The robot's face: a dark window through which two rings of lamps glow as eyes and a camera looks out. With the lamps off, nothing behind it should show.

Coordinates are from the floor under the robot's middle, x ahead. The window sits in a pocket in the skull whose flat floor is at x 80. At that floor the pocket reaches y ±82.5 at z 586, and runs from z 550.5 to z 668.5; it opens outward toward the front. The corner round the floor is rounded to 1.5 mm. Around the pocket the skull bulges to about x 136. Rubber sockets for 3 mm pegs sit in the floor at y ±70, z 575 and y ±63, z 624, with 3.8 mm of depth behind it.

The camera's lens is 14 mm across and ends at x 122.6, at z 640. A soft foam sleeve round it presses on the window. Residents will touch and tap the face. It must pull off by hand for service. 1,000 a year.

Smoked polycarbonate hides the inside, passes the lamps' light and does not shatter when tapped. Moulding in a mirror-polished tool gives a clear view for the camera.

The face is part of a ball of 98 mm radius with its crown at x 136, level with the skull. A plain sphere with an even 2 mm wall bends the camera's view little, and leaves 5 mm or more ahead of the lens on its axis.

Four pegs run from inside the dome into the rubber sockets. They hold by friction, so no screw shows and the face pulls off by hand. The pegs are straight where the rubber grips and tapered above, for release from the mould.

The edge follows the pocket with 0.5 mm of play at the floor and draws in slightly toward the front. Its hidden rim is chamfered by 0.75 mm; square, it would ride on the pocket's rounded corner.

CAD program (build123d, mm):

```python
"""Visor."""

import math
from build123d import *

WALL = 3  # torso, skirt and head
TRIM_WALL = 2  # small mouldings
DRAFT = math.tan(math.radians(1))
COVE, TRIM_COVE = WALL / 2, TRIM_WALL / 2  # radii of inside corners: the smaller in small mouldings and in acute corners


def loop(points):
    """A closed curve through points."""
    points = [Vector(p) for p in points]

    def slope(k):
        before, after = points[k] - points[k - 1], points[k + 1] - points[k]
        return (before.normalized() * after.length + after.normalized() * before.length).normalized()

    return Wire([Edge.make_spline(points, [slope(0), slope(-1)], periodic=True, scale=False)])


def pairs(*points):
    """Points (y, z) and their twins on the other side of the robot."""
    return [(side * y, z) for y, z in points for side in (1, -1)]


AHEAD = (1, 0, 0)
BEHIND = (-1, 0, 0)
UP = (0, 0, 1)
NOD_Z = 607
FACE_X = 80  # floor of the visor's pocket
VISOR_OUTLINE = [(0, 668), (38, 661), (62, 643), (76, 615), (82, 586), (75, 564), (48, 554), (0, 551)]
VISOR_R, VISOR_X = 98, 38
VISOR_PEGS = pairs((70, 575), (63, 624))
CAMERA_Z = 640
PEG_D = 3


def spun(*points):
    """A solid of revolution about z through corners (r, z); a corner (r, z, radius) is rounded."""
    face = Face(Wire.make_polygon([(p[0], 0, p[1]) for p in points]))
    for r, z, radius in (p for p in points if len(p) == 3):
        face = face.fillet_2d(radius, [face.vertices().sort_by_distance((r, 0, z))[0]])
    return Solid.revolve(face, 360, Axis.Z)


def reach(shape, at, way):
    """How far it is from a point to a shape's face along a way."""
    runs = [(point - Vector(at)).dot(Vector(way)) for point, _ in shape.find_intersection_points(Axis(at, way))]
    return min(run for run in runs if run > 0)


def inside_corners(part, face):
    """The edges of a face at which a wall, boss or rib rises from it."""
    own, found = {edge: edge for edge in face.edges()}, []
    for other in part.faces():
        for edge in (own[e] for e in other.edges() if e in own and other != face):
            middle = edge @ 0.5
            if face.normal_at(middle).cross(other.normal_at(middle)).dot(edge % 0.5) < -0.2:
                found.append(edge)
    return found


def face_hit(part, at, way):
    """The first face that lies along a way from a point."""
    return part.faces().sort_by_distance(Vector(at) + Vector(way) * reach(part, at, way))[0]


def push_peg(x, y, length):
    """A peg that is straight where its rubber socket grips it under z = 0, and drafted above."""
    r = PEG_D / 2
    return Pos(x, y) * spun((0, -3.8), (r - 0.5, -3.8), (r, -2.8), (r, 0), (r + length * DRAFT / 1.6, length), (0, length))


def visor_outline(x, grow=0.0, flare=0.0):
    """The visor's edge across the robot at x, grown all round, and flared most at the cheeks."""
    half = [(y, z - NOD_Z) for y, z in VISOR_OUTLINE]
    points = []
    for y, z in half[::-1] + [(-y, z) for y, z in half[1:-1]]:
        more = 1 + grow / math.hypot(y, z)
        points.append((x, y * more * (1 + 0.38 * flare), NOD_Z + z * more * (1 + 0.13 * flare)))
    return loop(points)


ball = lambda inset: Solid.make_sphere(VISOR_R - inset, Plane((VISOR_X, 0, NOD_Z), BEHIND, UP))

def dome(inset):
    return ball(inset) & Solid.make_loft([visor_outline(FACE_X - inset, -inset), visor_outline(FACE_X + 60, -inset - 1.5)], ruled=True)

with BuildPart() as visor:
    add(dome(0))
    chamfer(visor.faces().sort_by(Axis.X)[0].edges(), COVE / 2)  # clears the pocket's rounded corner
    add(dome(TRIM_WALL), mode=Mode.SUBTRACT)
    fillet(inside_corners(visor.part, face_hit(visor.part, (FACE_X, 0, CAMERA_Z), AHEAD)), TRIM_COVE)
    for y, z in VISOR_PEGS:
        add(Plane((FACE_X, y, z), z_dir=AHEAD) * push_peg(0, 0, 40) & ball(TRIM_WALL / 2))

result = visor.part
```
